We need the long side of the base frame for a heated immersion washer with a 3 t load. One piece serves front and rear, 24 a year.

Datum: middle of the rail's outer face, at its underside; x to the right, seen from the front.

- The frame is 3600 mm long outside. The end rails, 80 mm wide and 120 mm high, meet this one at 45° corners.
- Five cross members, 120 mm high, butt against its inner face at x = -1690, -655, 655, 1290 and 1690. All but the one at 1290 stand on feet close to the rail.
- Five posts, 70 mm square, stand on top, flush with the outer face. Panel seats stand between them.

Allow 7 kN at the unsupported cross member: 5.5 kN from a girder's end and about 1.2 kN, half of the electrical bay's estimated 245 kg, which stands close by. The hall is wet, and detergent drips on the frame.

The rail has to close the base frame, carry the posts and bridge the one cross member that has no foot. That member stands 635 mm from one supported neighbour and 400 mm from the other, so 7 kN gives 7 x 635 x 400 / 1035 = 1.7 kN m. In a tube of 80 x 120 x 3 mm this is about 44 MPa, so 3 mm of wall is enough.

The 120 mm height matches the cross members and end rails, which gives one level top. The 80 mm width takes a 70 mm post and leaves 10 mm inside it for a weld.

Stainless 304 tube stands the wet hall without paint. It is sawn to 3600 mm with 45° ends, which leave no open tube end at the corners. Welding therefore shuts the tube, and a 6 mm hole in the underside lets the hot gas out. There are no holes tied to the cross members' places, so the same piece fits front and rear.

The part in FreeCAD (millimetres):

```python
"""Long base rail. The origin is the middle of the tube, 40 mm inward of the brief's datum and 60 mm above it; -y points outward."""

import FreeCAD as App
import Part
from FreeCAD import Vector

LENGTH = 3650
OVERHANG = 25
BODY_X = LENGTH / 2 - OVERHANG
RAIL = (80, 120, 3)
TUBE_CORNER = 1.5  # outer corner radius, in walls
VENT_HOLE = 6  # lets the welding gas out of closed tubes


def pads(size, radius, length):
    """Rectangle with round corners, square to the YZ plane."""
    wide, high = size
    box = Part.makeBox(length, wide, high, Vector(-length / 2, -wide / 2, -high / 2))
    corners = [e for e in box.Edges if e.BoundBox.XLength > length / 2]
    return box.makeFillet(radius, corners)


def prism(points, start, end):
    corners = [Vector(x, y, start) for x, y in points]
    outline = Part.makePolygon(corners + corners[:1])
    return Part.Face(outline).extrude(Vector(0, 0, end - start))


def tube(section, length):
    """Rectangular tube along x, about the origin; mitres leave its -y side the longer."""
    wide, high, wall = section
    end = length / 2
    stock = length + 2  # the mitres trim the ends
    outer = pads((wide, high), TUBE_CORNER * wall, stock)
    inner = pads((wide - 2 * wall, high - 2 * wall), (TUBE_CORNER - 1) * wall, stock)
    mitres = prism([(-end - 1, -wide / 2 - 1), (end + 1, -wide / 2 - 1), (end - wide - 1, wide / 2 + 1), (wide - end + 1, wide / 2 + 1)], -high, high)
    return outer.cut(inner).common(mitres)


def vent(section):
    return Part.makeCylinder(VENT_HOLE / 2, section[1], Vector(0, 0, -section[1]))


section = RAIL
length = 2 * BODY_X

result = tube(section, length).cut(vent(section))
Part.show(result)
```
